A robot's waist must turn 240° each way from centre and then meet a solid stop, so a loose piece has to pass the blow from a turning pin to the fixed flange. The flange has a groove 8 mm wide and 6 mm deep at 51.5 mm radius, its end centres 80° either side of a point opposite the pin's middle position. The 8 mm pin travels at the same radius, with its tip 1 mm above the flange face, and the turning plate's underside is 10 mm above that face. The drive can push with 82 N m; 400 pieces are needed a year, for dry indoor use.

At 51.5 mm radius, 82 N m becomes 1.6 kN, and a blow adds to that. I mill the dog from C45 and blacken it.

It is a straight bar with round ends, 7.5 mm wide and 16.5 mm long. In the curved groove that leaves about 0.15 mm at the inside of its middle and at the outside of its ends, so it slides without needing a curved shape. The length sets the stopping angle: 241.6° each way. A dog 2 mm longer would stop the joint at about 239°, short of the range.

The height is 15.5 mm. Six millimetres sit in the groove, 8.5 mm overlap the pin, and 0.5 mm stays free under the turning plate, which keeps the dog from tipping out. The section at the flange face is 112 mm², so the push shears it at only 14 N/mm². No screw or spring is needed.

The model, in CadQuery:

```python
"""Stop dog."""

import cadquery as cq

DOG_WIDTH = 7.5
DOG_SPAN = 9
DOG_HEIGHT = 15.5

result = cq.Workplane("XY").slot2D(DOG_SPAN + DOG_WIDTH, DOG_WIDTH).extrude(DOG_HEIGHT)
```
